Design the threaded anchor for the deck covers of an outdoor robot, whose hull must stay dry even with a cover screw missing. It sits in a 13.3 mm hole in a 2.5 mm steel frame. On the frame lies a foam gasket, 3 mm thick when free, which seals best at 2 mm; above that comes a 3 mm cover with 9 mm holes.

The screws are M8 x 12 button heads, tightened to about 8 kN, and the covers come off often for service. One robot has 16 of these, so 1,600 a year.

A blind nut keeps water out whether or not its screw is in. I turn it from mild steel bar, tap it and part it off, then weld its shoulder under the frame.

The spigot is 13 mm across, with 0.3 mm of play in the hole, and 4.5 mm long. That is the frame's 2.5 mm plus 2 mm, so the cover comes to rest on steel with the gasket squeezed by a third, however hard the screw is turned. With the mouth chamfered to 12 mm and a 9 mm hole in the cover, 8 kN presses on 49 mm², or 162 MPa, under the steel's 235.

Below the frame the body is 18 mm across and 15 mm long, which gives the shoulder a ledge of over 2 mm for the weld. The thread is 13.9 mm deep and the screw reaches 9 mm in, so it can't bottom. The drilling stops 3.6 mm short of the end, measured at the drill's shoulder.

The model, in CadQuery:

```python
"""Cover boss."""

import cadquery as cq

TUB = 2.5
GASKET = 2
COVER_BOSS = ((13, GASKET + TUB), (18, 15))  # blind M8 nuts, as (diameter, length) steps from their mouths
BOSS_FLOOR = 3.6
CHAMFER = 0.5
TAP_DRILL = {3: 2.5, 4: 3.3, 5: 4.2, 6: 5, 8: 6.8, 10: 8.5, 12: 10.2}


def boss_thread(steps):
    """Its tapped and its drilled depth."""
    drilled = sum(length for _, length in steps) - BOSS_FLOOR
    return drilled - 2, drilled


steps = COVER_BOSS
(mouth_d, mouth_l), (body_d, body_l) = steps
tapped, drilled = boss_thread(steps)

boss = (
    cq.Workplane("XY")
    .circle(mouth_d / 2)
    .extrude(-mouth_l)
    .faces(">Z")
    .edges()
    .chamfer(CHAMFER)
    .faces("<Z")
    .workplane()
    .circle(body_d / 2)
    .extrude(body_l)
)

# A blind tapped hole, down from the mouth
boss = boss.faces(">Z").workplane().hole(8, tapped)
boss = boss.faces(">Z").workplane().hole(TAP_DRILL[8], drilled)

result = boss
```
